Pupils tilt a robot's camera by hand, and this screw is both its pivot and its brake. There is one on each side, so 6,000 a year.

Measure inward from the outer face of the fixed ear. That ear is 1.5 thick with a plain 3.1 mm hole. After a gap of 0.25 comes the camera's own ear, also 1.5 thick, tapped M2.5. Behind it there is free space for at least 3 mm. Tightening must draw the ears together; slackened, the camera must turn smoothly without a thread rubbing in the plain hole.

The camera head weighs 16 g, and its weight acts at most 20 mm ahead of the pivot. Fingers only, no tools.

The head's weight turns the pivot with 0.157 N x 20 mm = 3 N mm. At 10 N of clamping, one screw holds 10 x 0.2 x 2 mm on each of two rubbing faces, 8 N mm together, so light clamping is enough. Whether fingers can spring the gap shut is to be tested.

Below the head is a plain shoulder, 3 mm in diameter and 0.6 mm long, which runs in the 3.1 mm hole as the pivot. It is shorter than the ear, so it never stops the ears from closing. A relief of 1.8 mm follows, 1.1 mm long. The M2.5 thread runs out into it and starts only 1.7 mm in, past the fixed ear. The screw is 5 mm long under its head and, with the gap closed, holds in 1.3 mm of the tapped ear.

The head is 5 mm across and 5 mm high, with a straight knurl of 20 grooves for the fingers. I turn it from C360 brass, which cuts cleanly at this size, in one chucking, so that shoulder and thread share an axis. Nickel plating follows.

The part in build123d (millimetres):

```python
"""Thumb screw."""

from build123d import *

THUMB_D, THUMB_H, THUMB_SHOULDER, THUMB_RELIEF, THUMB_L = 5, 5, (3, 0.6), (1.8, 1.1), 5
THUMB_M = 2.5
THUMB_CHAMFER = 0.3
KNURL_TEETH, KNURL_DEPTH = 20, 0.2
UP = (Align.CENTER, Align.CENTER, Align.MIN)
DOWN = (Align.CENTER, Align.CENTER, Align.MAX)
CUT = Mode.SUBTRACT

(shoulder_d, shoulder_l), (relief_d, relief_l) = THUMB_SHOULDER, THUMB_RELIEF
with BuildPart() as screw:
    Cylinder(THUMB_D / 2, THUMB_H, align=UP)
    chamfer(screw.edges().group_by(Axis.Z)[-1], THUMB_CHAMFER)
    with BuildSketch():  # straight knurl
        with PolarLocations(THUMB_D / 2, KNURL_TEETH):
            RegularPolygon(KNURL_DEPTH, 4)
    extrude(amount=THUMB_H, mode=CUT)
    Cylinder(shoulder_d / 2, shoulder_l, align=DOWN)  # the pivot
    Cylinder(relief_d / 2, THUMB_L, align=DOWN)
    with Locations((0, 0, -THUMB_L)):
        Cylinder(THUMB_M / 2, THUMB_L - shoulder_l - relief_l, align=UP)
    chamfer(screw.edges().group_by(Axis.Z)[0], THUMB_CHAMFER)

result = screw.part
```
